Two thin sheet covers close the top of a small IP54 crawler: a front cowl that bends down over the nose, and a rear lid that is opened for service. They meet at y -14 over a cross rail from y -24 to -4. Design what seals them.

Datum: y astern, z up from the duct floor. The body's top is at z 119, its side walls cover x 44 to 50 on each side, and its rear wall runs from y 111 to 123. At the front the body rounds down with 11 mm radius to a face at y -121.5, ending at z 72. An arm swings through a slot 23 mm wide ahead of y -92. Round that slot stands the lift drive, from x -15.5 to 15.5 and flush with the body's top and front face; it leaves a seat from x 11 to 15.5 on each side of the arm, and takes the screw at y -73. Between the side walls, the cowl's lower edge meets the nose, whose front face reaches up to z 74.2. The covers sit 1 mm off the body.

M3 screws: x ±47 at y -90, -56, -20, -8, 48, 104; x ±16 at y -19 and -9; x 0 at y -73 and 117; and x ±47, z 95 in the front face. The apron's lower corners have no screws. 200 a year.

The apron's lower corners have no screws, so thin sheet has to close the seal by its own stiffness. That calls for a soft material: closed-cell sponge, 1.5 mm thick and squeezed to 1 mm.

One piece runs under both covers and across the rail. The seam between cowl and lid then lies on unbroken sponge. It is laser cut flat and laid round the 11 mm bend, down to z 72.

Two windows, 88 mm wide with 3 mm corners, open the body's room from y -56 to -24 and from y -4 to 111. Between the arm's slot and the first window the sponge stays whole, which gives a broad land round the screw at y -73. The slot is 23 mm wide and ends at y -92, as in the cowl. All twenty screw holes are 3.4 mm.

The model, in CadQuery:

```python
"""Lid gasket."""

import math
import cadquery as cq

SIDES = (1, -1)
CLEARANCE = {3: 3.4, 4: 4.5, 5: 5.5}
body_half = 44
wall_t = 6
wall_out = body_half + wall_t
wall_top = 119
wall_front = -121.5
shoulder_r = 11
rear_y, rear_t = 123, 12
rear_in = rear_y - rear_t
rear_joint_y = rear_y - rear_t / 2
wall_mid = body_half + wall_t / 2
seam_y = -14
cowl_screws_y, lid_screws_y = (-90, -56, -20), (-8, 48, 104)
seam_rail, seam_screw_at = (2 * body_half - 1, 20, 8), (16, 5)
sponge_t, sponge_squeeze = 1.5, 0.5  # closed-cell sponge under cowl and lid, soft enough for the free corners of the apron to close it
apron_z = 72
lid_under = wall_top + sponge_t - sponge_squeeze
lid_bend_y = wall_front + shoulder_r
slot_half, slot_end = 11.5, -92
gasket_window_y = -56
drive_z = 95
deck_screws = [(0, -73)]

seam_screws = [(s * seam_screw_at[0], seam_y + end * seam_screw_at[1]) for end in (-1, 1) for s in SIDES]
cowl_screws = [*[(s * wall_mid, y) for s in SIDES for y in cowl_screws_y], *deck_screws]
lid_screws = [*[(s * wall_mid, y) for s in SIDES for y in lid_screws_y], (0, rear_joint_y)]
cowl_r = shoulder_r + sponge_t - sponge_squeeze
apron_l, apron_screw_drop = lid_under - cowl_r - apron_z, wall_top - shoulder_r - drive_z  # down from the end of the bend


def bent_cover(t, r, start, end, screws):
    """The top and the apron of the cowl or the gasket, with the arm's slot and the screw holes; z = 0 is the underside."""
    c = math.sqrt(0.5)
    depth = t + r + apron_l
    cover = (
        cq.Workplane("YZ")
        .moveTo(start, 0)
        .lineTo(end, 0)
        .lineTo(end, t)
        .lineTo(start, t)
        .threePointArc((start - (r + t) * c, -r + (r + t) * c), (start - r - t, -r))
        .lineTo(start - r - t, -r - apron_l)
        .lineTo(start - r, -r - apron_l)
        .lineTo(start - r, -r)
        .threePointArc((start - r * c, -r + r * c), (start, 0))
        .close()
        .extrude(wall_out, both=True)
    )
    slot = (
        cq.Workplane("XY", origin=(0, slot_end - 20, t))
        .rect(2 * slot_half, 40)
        .extrude(-depth)
        .edges("|Z")
        .fillet(2)
    )
    top_holes = (
        cq.Workplane("XY", origin=(0, 0, t))
        .pushPoints(screws)
        .circle(CLEARANCE[3] / 2)
        .extrude(-depth)
    )
    apron_holes = (
        cq.Workplane("XZ", origin=(0, start - r, 0))
        .pushPoints([(s * wall_mid, -r - apron_screw_drop) for s in SIDES])
        .circle(CLEARANCE[3] / 2)
        .extrude(t + 0.3)
    )
    return cover.cut(slot).cut(top_holes).cut(apron_holes)


gasket_form = (sponge_t, shoulder_r, lid_bend_y, rear_y, cowl_screws + seam_screws + lid_screws)

gasket = bent_cover(*gasket_form)
for front, back in ((gasket_window_y, seam_y - seam_rail[1] / 2), (seam_y + seam_rail[1] / 2, rear_in)):
    window = (
        cq.Workplane("XY", origin=(0, (front + back) / 2, 0))
        .rect(2 * body_half, back - front)
        .extrude(sponge_t)
        .edges("|Z")
        .fillet(3)
    )
    gasket = gasket.cut(window)

result = gasket
```
